- Driven spur gear on the worm shaft of a rotary indexer; it turns the worm at 1/1.5 of the motor's speed, up to 2,500 / 1.5 = 1,667 rpm, both ways.
- Make 400 a year.
- Datum: the shaft's shoulder, 16 mm across, positive toward the shaft's end.
- Shaft: 15.02 mm seat from 0 to 23 mm. Its 5 mm wide key stands 2 mm proud from 5 to 21 mm, with round ends.
- Mating gear: 28 teeth, module 1.5, 20° pressure angle, 52.5 mm away; its teeth run from 8 to 24 mm.
- A fixed seal holder ends at 3.5 mm, with a 32 mm hole round the shaft.
- Beyond it is a 70 mm round room, ending at 27 mm.
- Torque: 4 N m × 1.5 = 6 N m, reversing. Slack between the teeth adds to the table's play; allow 0.08 mm.
- Runs in grease, sealed from oil and coolant.

A ratio of 1.5 against 28 teeth asks for 42, and 1.5 × (28 + 42) / 2 gives the 52.5 mm centres. The tip diameter is 66 mm, 2 mm clear of the room all round.

The blank is turned from 31CrMoV9, broached and hobbed. Nitriding hardens the teeth with little distortion, so only the bore is ground afterwards.

- **Teeth:** 14 mm wide inside the mate's 16 mm, so 1 mm of endwise error loses no contact. The tooth force is 6 / 0.0315 = 190 N. Each tooth is thinned 0.04 mm, half of the pair's slack.
- **Bore:** 15 mm, shrunk on the 15.02 mm seat so that reversing cannot work it loose. The key alone could carry the torque: 800 N / (2 × 11) mm² = 36 MPa.
- **Hub:** 30 mm across, well below the 59 mm root circle, so the hob runs out freely. It enters the seal holder's hole with 1 mm to spare. An M4 set screw sits 5.5 mm from the shoulder, in the open stretch between holder and teeth.

CAD program (FreeCAD, mm):

```python
"""Worm gear. The shaft's shoulder, the datum, is at z = 94; +z points toward the shaft's end."""

from math import acos, cos, degrees, pi, radians, sin, tan

import FreeCAD as App
import Part
from FreeCAD import Vector


def polar(r, angle):
    return Vector(r * cos(radians(angle)), r * sin(radians(angle)), 0)


def chamfered(profile):
    """The corners of a profile; a third number breaks its corner by so much."""
    points = []
    for k, (u, v, *edge) in enumerate(profile):
        corner = Vector(u, 0, v)
        if edge:
            for p in (profile[k - 1], profile[(k + 1) % len(profile)]):
                side = Vector(p[0] - u, 0, p[1] - v).normalize()
                points.append(corner + side * edge[0])
        else:
            points.append(corner)
    return points


BACKLASH = 0.08
SPUR_MODULE, GEAR_TEETH = 1.5, 42
HOLDER_END = 97.5
GEAR_AT, GEAR_TEETH_AT, GEAR_END, GEAR_BORE_R, GEAR_HUB_R = 94, 103, 117, 7.5, 15
GEAR_KEY = (5, 3, 2.3, 16)


def toothed(module, teeth):
    """The face of a 20 degree involute gear, with a tooth on the x axis."""
    pitch, pressure = module * teeth / 2, radians(20)
    base, root, tip = pitch * cos(pressure), pitch - 1.25 * module, pitch + module

    def flank(r, tooth, side):
        roll = acos(min(base / r, 1))
        half = (pi * module - BACKLASH) / (4 * pitch) + tan(pressure) - pressure - tan(roll) + roll
        return polar(r, 360 * tooth / teeth + side * degrees(half))

    edges = []
    for k in range(teeth):
        arcs = [
            Part.Arc(flank(root, k, -1), flank(pitch, k, -1), flank(tip, k, -1)),
            Part.Arc(flank(tip, k, -1), polar(tip, 360 * k / teeth), flank(tip, k, 1)),
            Part.Arc(flank(tip, k, 1), flank(pitch, k, 1), flank(root, k, 1)),
            Part.Arc(flank(root, k, 1), polar(root, 360 * (k + 0.5) / teeth), flank(root, k + 1, -1)),
        ]
        edges += [arc.toShape() for arc in arcs]
    return Part.Face(Part.Wire(edges))


GEAR_R = SPUR_MODULE * (GEAR_TEETH / 2 + 1)
# The blank stands 1 mm proud of the tooth tips
GEAR = [
    (GEAR_BORE_R, GEAR_AT, 0.3),
    (GEAR_HUB_R, GEAR_AT, 0.5),
    (GEAR_HUB_R, GEAR_TEETH_AT),
    (GEAR_R + 1, GEAR_TEETH_AT),
    (GEAR_R + 1, GEAR_END),
    (GEAR_BORE_R, GEAR_END, 0.3),
]

# Turned blank, cut to the teeth
points = chamfered(GEAR)
blank = Part.Face(Part.makePolygon(points + points[:1])).revolve(Vector(0, 0, 0), Vector(0, 0, 1), 360)
teeth = toothed(SPUR_MODULE, GEAR_TEETH)
teeth.translate(Vector(0, 0, GEAR_AT))
gear = blank.common(teeth.extrude(Vector(0, 0, GEAR_END - GEAR_AT)))

# Keyway
keyway = Part.makeBox(
    GEAR_BORE_R + GEAR_KEY[2], GEAR_KEY[0], GEAR_END - GEAR_AT,
    Vector(0, -GEAR_KEY[0] / 2, GEAR_AT),
)

# M4 set screw in the hub; tapped holes are drawn at the major diameter
set_screw = Part.makeCylinder(4 / 2, GEAR_HUB_R + 1, Vector(0, 0, HOLDER_END + 2), Vector(0, 1, 0))

result = gear.cut(keyway).cut(set_screw).removeSplitter()
Part.show(result)
```
